- Encloses the arcs at one row of breaks in a three-pole, 400 V, 63 A isolator. Two stand face to face, 9 apart, in each box: 20,000 a year.
- Datum: the open face, z away from it; x from the middle pole; y up from the cover it stands on. Millimetres.
- Poles: x −26, 0 and 26. Contact fingers, 8 x 12, rise through the cover to y 6, between z 3 and 16. A 3 mm blade drops between them.
- Each pole gets four steel plates, 23 x 20.2 x 1, at a pitch of 3, slid in from the open face to 3.5 behind it. The lowest must just clear the fingers. Two posts on the cover keep them in: 2.4 wide, 6.4 either side of each pole, they rise through the chute's floor to y 17 and reach from the gap to z 3.5.
- A hood above, 80 wide, collects the gas. Its walls reach down into the gap between the chutes and part the poles there.
- One screw in the middle of the gap, at x 13; the opposite chute's is at x −13.
- Terminal screws stand 29.5 behind the face and need a 4 mm driver.

An arc must not jump from one phase to the next, so each pole has a chamber of its own between 2 mm walls. The back is closed and the top is open, which sends the hot gas up into the hood. Flame-retardant, glass-filled polyamide withstands the short arcs, and moulding forms all the grooves at once.

The grooves lie at y 7.5 to 16.5, so the first plate is 1 mm above the fingers' tips and takes the arc from them. They are 23.9 mm deep for plates 20.2 long. Set back 3.5 mm, the plates of neighbouring phases have 7 mm more surface between them than the wall's thickness alone. Behind them a flue stays free.

The chute is 27 mm long, which leaves 0.5 mm beside the driver at the terminals.

Its single foot reaches 8.6 mm into the gap, off centre at x 13. Turned half round, the same moulding puts its foot at x −13, so one tool makes both.

CAD program (FreeCAD, mm):

```python
"""Arc chute."""

import math
import FreeCAD as App
import Part
from FreeCAD import Vector

DRAFT = 0.6
SHUT_OFF = 3.0  # where the halves of a mould close on each other
TAPPING_CLEAR = 3.2
PITCH = 26
POLES = [k * PITCH for k in (-2, -1, 0, 1, 2)]  # PE, N, L1, L2, L3
PHASES = POLES[2:]
SLOT_PLAY = 0.2
CHUTE_GAP = 9
CHUTE_W = 80
CHUTE_H = 20
CHUTE_L = 27
CHUTE_T = 2
CHUTE_SHELF = 2
CHUTE_END = 1.5
CHUTE_OPENING = 19
CHUTE_MOUTH = 18.5
CHUTE_FOOT = (9, 2.5, 8.6)
ARC_L = 20.2
ARC_T = 1
ARC_SETBACK = 3.5
ARC_LEVELS = [7.5 + 3 * k for k in range(4)]  # the first lies just over the fingers' flared tips, which lead the arc to it
CHAMBERS = [x - PHASES[1] for x in PHASES]


def lean(height, draft=DRAFT):
    return height * math.tan(math.radians(draft))


def outline(w, h, x, y, z, radii):
    """A rectangle about (x, y), with a radius for each corner, counterclockwise from the low one."""
    corners = [Vector(x + i * w / 2, y + j * h / 2, z) for i, j in ((-1, -1), (1, -1), (1, 1), (-1, 1))]
    starts, ends, edges = [], [], []
    for k, r in enumerate(radii):
        corner = corners[k]
        back = (corners[k - 1] - corner).normalize()
        ahead = (corners[(k + 1) % 4] - corner).normalize()
        starts.append(corner + back * r)
        ends.append(corner + ahead * r)
        if k:
            edges.append(Part.LineSegment(ends[k - 1], starts[k]).toShape())
        if r:
            middle = corner + (back + ahead) * (r * (1 - math.sqrt(0.5)))
            edges.append(Part.Arc(starts[k], middle, ends[k]).toShape())
    edges.append(Part.LineSegment(ends[3], starts[0]).toShape())
    return Part.Wire(edges)


def prism(size, place, z0, z1, draft=DRAFT, radii=(0, 0, 0, 0)):
    """A rectangular boss or pocket that narrows from z0 to z1."""
    w, h = size
    x, y = place
    inset = lean(abs(z1 - z0), draft)
    base = outline(w, h, x, y, z0, radii)
    end = outline(w - 2 * inset, h - 2 * inset, x, y, z1, [r - inset if r else 0 for r in radii])
    return Part.makeLoft([base, end], True, True)


def arc_chamber(x):
    """Open at one face and at the top, with a groove for each plate, a flue behind the plates and a mouth in the floor for the fingers."""
    depth, seat, floor, low, high = CHUTE_L - CHUTE_END, ARC_SETBACK + ARC_L + SLOT_PLAY, CHUTE_FOOT[1], ARC_LEVELS[0] - CHUTE_SHELF, ARC_LEVELS[-1]
    groove = (PITCH - CHUTE_T, ARC_T + 0.05 + 2 * lean(seat))
    rounded = (ARC_T / 2,) * 4
    return [
        prism((groove[0], low - floor), (x, (floor + low) / 2), 0, depth, DRAFT, rounded),
        prism((groove[0] - 2 * CHUTE_SHELF, high - floor - ARC_T), (x, (floor + ARC_T + high) / 2), 0, depth),
        prism((PITCH - CHUTE_FOOT[0], 2 * low - ARC_T), (x, 0), 0, CHUTE_MOUTH, SHUT_OFF),
        *[prism(groove, (x, y), 0, seat, DRAFT, rounded) for y in ARC_LEVELS],
        prism((CHUTE_OPENING, CHUTE_H), (x, CHUTE_H), 0, depth, SHUT_OFF),
    ]


drilled = True

width, t, length = CHUTE_FOOT
chute = prism((CHUTE_W, CHUTE_H), (0, CHUTE_H / 2), 0, CHUTE_L, DRAFT, (0, 0, CHUTE_T / 2, CHUTE_T / 2))
for x in CHAMBERS:
    for pocket in arc_chamber(x):
        chute = chute.cut(pocket)
chute = chute.removeSplitter()

# Its foot is screwed to the cover, beside that of the other chute.
chute = chute.fuse(prism((width, t), (PITCH / 2, t / 2), 0, -length)).removeSplitter()
if drilled:
    chute = chute.cut(Part.makeCylinder(TAPPING_CLEAR / 2, 2 * t, Vector(PITCH / 2, -t, -CHUTE_GAP / 2), Vector(0, 1, 0)))

result = chute
Part.show(result)
```
